Each arm of a serving robot is a steel tube of 25 mm that rises plumb into the shoulder, 159 mm from the robot's middle, and this piece ties it to the frame. The frame offers a steel bar 8 mm thick and 50 high that ends 80 mm from the middle; its rear face lies 17 mm ahead of the tube's axis, and a circuit board covers 32 mm either side of the middle. The tube ends level with the bar's top. A 5 mm cross pin, a slotted spring pin 36 long and turned 3 degrees for toe-in, sits in it 22.5 mm below the bar's mid-height. For the dog points of two M6 set screws the tube has 4.2 mm holes, 12 mm above and below that mid-height, on the side toward the robot's middle and 30 degrees backward. With its half of the tray and of the 10 kg on it, the arm brings 76 N and 18 N m, tipping forward. All work is done through an opening 154 by 90 mm, centred on the robot's middle, 71 mm behind the tube. 200 a year, left and right.

The block must reach from bar to tube, fix the arm's height and direction, and pass a 154 by 90 mm opening. I mill it from 6061-T6: a 14 mm web, 50 high, ending in an eye, 142 mm long in all. The 18 N m twists the web with only about 7 MPa.

Three 9 mm holes for M8 screws and two 5 mm dowel holes sit 46 to 68 mm from the robot's middle, on the bar and clear of the board. The dowels keep the arm from creeping round.

The bore is 25.25 mm with a chamfered mouth. A slot 5.1 wide and 5 deep catches the cross pin, so that pushing the tube up sets both height and toe-in. A spring pin can jam in it: such a pin measures 5.4 to 5.6 mm before it is driven in, and its ends outside the tube spring back toward that, up to 0.5 mm too wide. So I ask the arm's designer for a solid 5 mm pin instead, also 36 long, glued into reamed holes in the tube; the slot leaves it 0.1 mm of room. Two M6 clamp screws, 24 mm apart, point 30 degrees backward, toward the opening, where the wall is thickened to about 10 mm for their threads. Their dog points enter the tube's holes and keep the arm from sliding down, which the slot can't. Both ends have the slot and chamfer, so one block turned over serves either side.

CAD program (CadQuery, mm):

```python
"""Shoulder block. About the arm tube's axis; turned over, it serves the other side, so both ends have the lead-in and the pin's slot."""

from math import cos, radians, sin
import cadquery as cq

NECK_Y = -25
ARM_X = 159
ARM_Y = 15
ARM_TOE_IN = 3
SPINE = (30, 2)
SHOULDER_H = 50
SHOULDER_BAR_T = 8
SHOULDER_SCREWS = [(46, -13), (46, 13), (66, 0)]  # x, and height from the middle
SHOULDER_DOWELS = [(68, -16), (68, 16)]
SPRING_PIN_D = 5
SHOULDER_ROOT, SHOULDER_T, SHOULDER_WALL, CLAMP_ANGLE, CLAMP_PITCH = 34, 14, 10, 30, 24
TUBE_D = 25
ARM_PIN_D = 5  # solid: the free ends of a spring pin could jam in the slot
ARM_PIN_SLOT = (42, 5.1)
SEAT_CHAMFER = 0.8
TUBE_SEAT_D = 25.25
SIDES = (1, -1)
CLEAR = {3: 3.4, 4: 4.5, 5: 5.5, 6: 6.6, 8: 9}  # clearance holes


def polar(radius, angle):
    return radius * cos(radians(angle)), radius * sin(radians(angle))


SHOULDER_FACE = NECK_Y + SPINE[0] / 2 + SHOULDER_BAR_T - ARM_Y  # from the arm's axis
CLAMP_WAY = cq.Vector(*polar(1, 180 - CLAMP_ANGLE))  # the clamp screws point at the opening behind the tube


def shoulder_body():
    eye, back, root = -SHOULDER_FACE, SHOULDER_FACE + SHOULDER_T, SHOULDER_ROOT - ARM_X
    across = cq.Vector(*polar(1, 90 - CLAMP_ANGLE))
    start = across * eye
    corner = CLAMP_WAY * (TUBE_D / 2 + SHOULDER_WALL) + start
    notch = corner - across * ((corner.y - back) / across.y)
    return (
        cq.Workplane("XY")
        .moveTo(start.x, start.y)
        .lineTo(corner.x, corner.y)
        .lineTo(notch.x, notch.y)
        .lineTo(root, back)
        .lineTo(root, -eye)
        .lineTo(0, -eye)
        .threePointArc((eye, 0), (start.x, start.y))
        .close()
        .extrude(SHOULDER_H / 2, both=True)
        .edges("|Z").edges(cq.selectors.NearestToPointSelector((notch.x, notch.y, 0)))
        .fillet(11)
        .edges("|Z").edges(cq.selectors.NearestToPointSelector((corner.x, corner.y, 0)))
        .fillet(4)
        .faces("<X").edges("|Z")
        .fillet(2)
    )


part = shoulder_body()
for end in (">Z", "<Z"):
    part = (
        part.faces(end)
        .workplane(origin=(0, 0, 0))
        .cskHole(TUBE_SEAT_D, TUBE_SEAT_D + 2 * SEAT_CHAMFER, 90)
    )
for side in SIDES:
    part = part.cut(
        cq.Workplane("XY", origin=(0, 0, side * SHOULDER_H / 2))
        .slot2D(*ARM_PIN_SLOT, angle=-ARM_TOE_IN)
        .extrude(ARM_PIN_D, both=True)
    )
part = part.cut(
    cq.Workplane(cq.Plane(origin=(0, 0, 0), xDir=(0, 0, 1), normal=CLAMP_WAY))
    .pushPoints([(side * CLAMP_PITCH / 2, 0) for side in SIDES])
    .circle(3)
    .extrude(30)
)
for d, places in ((CLEAR[8], SHOULDER_SCREWS), (SPRING_PIN_D, SHOULDER_DOWELS)):
    part = part.cut(
        cq.Workplane("XZ", origin=(-ARM_X, SHOULDER_FACE, 0))
        .pushPoints(places)
        .circle(d / 2)
        .extrude(-SHOULDER_T)
    )

result = part
```
